Four leads, 2.2 mm thick, leave a stepper motor through a notch in the top wall of its rear cover. This part guides them over the metal edge and keeps out dust with a little oil in it. It needn't take their pull; they are tied down inside.

Work from the stator stack's rear face and the motor's top. The notch is open toward the stack, 9.2 mm wide there, and runs 15.7 mm rearward, narrowing by 2.5 degrees a side to corners of 3 mm radius. At the notch's end the wall's inner side lies 4.7 mm below the motor's top. The stack closes the open side once the cover is on. Inside, end turns fill the first 9.8 mm behind the stack, from 7.3 mm below the motor's top inward, so the leads must pass behind that. A plastic rim round the end turns starts 5.6 mm below the top and ends 7.8 mm behind the stack. The cover's end wall begins where the notch ends, so nothing can hook under the top wall beyond it.

The part is threaded on the leads before the cover is fitted, and has to stay put without glue. It may stand up to 5 mm above the top. Yearly need: 5,000.

Oil and a tight fit on four wires call for a soft, oil-resistant rubber, so it is pressed in NBR. Two slides in the mould form the groove between cap and toe.

The neck has the notch's tapered shape, but 0.5 mm larger on each side, so it is squeezed when the cover closes on it. Each lead has a hole of its own, 1.9 mm for a 2.2 mm lead, which seals better than one hole for a bundle. The holes stand 2.8 mm apart in a square centred 12.3 mm behind the stack, so that the leads pass just behind the end turns.

Outside, a cap of 14 x 18.5 mm, 3 mm high, covers the notch and laps 2 mm over the stack to hide the joint. Inside, a toe 13 mm wide hooks more than 2 mm under the wall on each side. Cap and toe hold the part without glue. A shallow dish in the cap surrounds the leads.

The part in CadQuery (millimetres):

```python
"""Lead outlet. z = 0 lies on the motor's top, y runs rearward from the stack's face."""

import cadquery as cq
from math import radians, tan

FRAME = 110
HALF = FRAME / 2
BODY_LEN, FRONT_LEN = 160, 22
SHEET, STATOR_COUNT = 0.5, 240  # the die counts by the strip's measured thickness, and holds the stack to +-0.25
SKIM = 0.1  # ground off each end of the stack before it is wound, so that the bells sit square and on bare iron
STACK_LEN = STATOR_COUNT * SHEET - 2 * SKIM
REAR_AT = FRONT_LEN + STACK_LEN
REAR_LEN = BODY_LEN - REAR_AT
DRAFT_IN = 2.5
STOCK = 0.5
REAR_FLOOR = 2.5
FOOT_H = 2.2
COVER_T = 0.9
COIL_BUILD = 6.7
COIL_TOP = FOOT_H + COVER_T + COIL_BUILD  # above the stack's face
OUTLET_W, OUTLET_LEN, OUTLET_H, OUTLET_LAP = 14, 18.5, 3, 2
OUTLET_FRONT_R, OUTLET_REAR_R, OUTLET_EDGE_R = 1.5, 5, 0.6
DISH_D, DISH_DEPTH, DISH_AT = 8.5, 2, 152.8
NOTCH_W, NOTCH_R = 9.2, 3
NOTCH_DEPTH = REAR_LEN - REAR_FLOOR
TOE_W, TOE_LEN, TOE_T, TOE_OUT = 13, 7, 1.4, 50.3  # hooks under the rear bell's wall
NECK_SQUEEZE, LEAD_SQUEEZE = 0.5, 0.3  # of the rubber: on each side in the notch, and across each lead
LEAD_D, LEAD_PITCH = 2.2, 2.8
LEAD_AT = REAR_AT + COIL_TOP + (LEAD_D + LEAD_PITCH) / 2  # between the two rows of leads; the front row lies on the end turns


def slope(angle):
    return tan(radians(angle))


def notch_corners(grown=0):
    """The lead outlet's notch seen from above: across, and along the axis from the stack's face."""
    mouth, depth = NOTCH_W / 2 + grown, NOTCH_DEPTH + grown
    foot = mouth - depth * slope(DRAFT_IN)
    return [(-mouth, 0), (-foot, depth), (foot, depth), (mouth, 0)]


dish, rear, wall = DISH_AT - REAR_AT, OUTLET_LEN - OUTLET_LAP, HALF - TOE_OUT
outlet = (
    cq.Workplane("XY")
    .center(0, rear - OUTLET_LEN / 2)
    .rect(OUTLET_W, OUTLET_LEN)
    .extrude(OUTLET_H)
    .edges("|Z and <Y")
    .fillet(OUTLET_FRONT_R)
    .edges("|Z and >Y")
    .fillet(OUTLET_REAR_R)
    .faces(">Z")
    .workplane(origin=(0, dish, OUTLET_H))
    .hole(DISH_D, DISH_DEPTH)
    .faces(">Z")
    .edges()
    .fillet(OUTLET_EDGE_R)
)
neck = (
    cq.Workplane("XY")
    .polyline(notch_corners(NECK_SQUEEZE))
    .close()
    .extrude(-wall)
    .edges("|Z and >Y")
    .fillet(NOTCH_R + NECK_SQUEEZE)
)
toe = (
    cq.Workplane("XY", origin=(0, NOTCH_DEPTH - TOE_LEN / 2 - STOCK, -wall))
    .rect(TOE_W, TOE_LEN)
    .extrude(-TOE_T)
    .edges("|Z")
    .fillet(1)
)
# Each lead is gripped in a hole of its own
result = (
    outlet.union(neck)
    .union(toe)
    .faces("<Z")
    .workplane(origin=(0, LEAD_AT - REAR_AT, 0))
    .rarray(LEAD_PITCH, LEAD_PITCH, 2, 2)
    .hole(LEAD_D - LEAD_SQUEEZE)
)
```
